Two of these, 200,000 a year, connect an AA cell in a toy's battery bay, one at each end, and carry up to 0.83 A under about 5 N of spring force. Seen from the cell's axis, the bay is 15.2 mm high, its floor lies 7.6 mm away and is 1.5 thick with a slot 3.4 wide, and guides at each end take a 0.3 mm plate behind lips that stand 1.3 mm in front of it, 10.8 apart. The cell's plus nub is 5.1 mm across and 1.2 high; at the minus end a coil spring, 3.7 mm inside, has to be centred and soldered on, and behind the floor each contact takes a soldered lead or fuse leg.

Both ends can share one stamping if a single feature serves nub and spring, and that saves a tool. It is a dimple 0.5 mm high, 3.4 mm across its base. At the plus end it meets the nub; at the minus end the spring slips over it with 0.15 mm of play each side.

The plate is 0.3 mm brass C260, nickel plated, which conducts well and takes solder. It is 14 mm wide, so the lips hold both edges, and 13 mm deep.

The dimple stays 0.8 mm behind the front of the lips. The flat end of a reversed cell rests on the lips and cannot touch it, while the nub reaches in between them.

A tag 3 mm wide passes the slot in the floor and is bent over behind it. This locks the contact in, and a 1.5 mm hole in the tag takes the joint.

CAD program (FreeCAD, mm):

```python
"""Cell contact. About the cell's axis. Its solder tag passes the bay's floor and is bent over behind it."""

import math
import FreeCAD as App
import Part
from FreeCAD import Vector

WALL = 1.5
BAY_Y = 30.4
BAY_FLOOR = 22.8
STRIP = 0.3  # thickness of all contact strip
CONTACT_W = 14
CONTACT_L = 13
CONTACT_TAG = (3, 4)
CONTACT_FOOT, TAG_HOLE_D, TAG_HOLE_AT = BAY_FLOOR - BAY_Y, 1.5, 1.5
DIMPLE_D, DIMPLE_H = 2.4, 0.5


def dimple(strip, centre, diameter, height):
    """An emboss in strip that lies on z = 0."""
    x, y = centre
    foot_r, top_r = diameter / 2 + height, diameter / 2
    raised = Part.makeCone(foot_r, top_r, height, Vector(x, y, STRIP))
    hollow = Part.makeCone(foot_r, top_r, height, Vector(x, y, 0))
    return strip.fuse(raised).cut(hollow)


under = CONTACT_FOOT - WALL
back = under - STRIP
inner_r, outer_r = STRIP, 2 * STRIP
bend_y, bend_z = back + outer_r, outer_r
c = math.sqrt(0.5)


def tag_point(y, z):
    return Vector(-CONTACT_TAG[0] / 2, y, z)


p1 = tag_point(CONTACT_FOOT, 0)
p2 = tag_point(bend_y, 0)
p3 = tag_point(back, bend_z)
p4 = tag_point(back, CONTACT_TAG[1])
p5 = tag_point(under, CONTACT_TAG[1])
p6 = tag_point(under, bend_z)
p7 = tag_point(bend_y, STRIP)
p8 = tag_point(CONTACT_FOOT, STRIP)
outer_mid = tag_point(bend_y - outer_r * c, bend_z - outer_r * c)
inner_mid = tag_point(bend_y - inner_r * c, bend_z - inner_r * c)

profile = Part.Wire([
    Part.LineSegment(p1, p2).toShape(),
    Part.Arc(p2, outer_mid, p3).toShape(),
    Part.LineSegment(p3, p4).toShape(),
    Part.LineSegment(p4, p5).toShape(),
    Part.LineSegment(p5, p6).toShape(),
    Part.Arc(p6, inner_mid, p7).toShape(),
    Part.LineSegment(p7, p8).toShape(),
    Part.LineSegment(p8, p1).toShape(),
])
tag = Part.Face(profile).extrude(Vector(CONTACT_TAG[0], 0, 0))

plate = Part.makeBox(CONTACT_W, CONTACT_L, STRIP, Vector(-CONTACT_W / 2, CONTACT_FOOT, 0))
plate = plate.makeFillet(STRIP, [e for e in plate.Edges if e.BoundBox.ZLength > STRIP / 2])

contact = plate.fuse(tag).removeSplitter()
contact = dimple(contact, (0, 0), DIMPLE_D, DIMPLE_H)
contact = contact.cut(Part.makeCylinder(
    TAG_HOLE_D / 2, STRIP, Vector(0, under, CONTACT_TAG[1] - TAG_HOLE_AT), Vector(0, -1, 0)))

result = contact.removeSplitter()
Part.show(result)
```
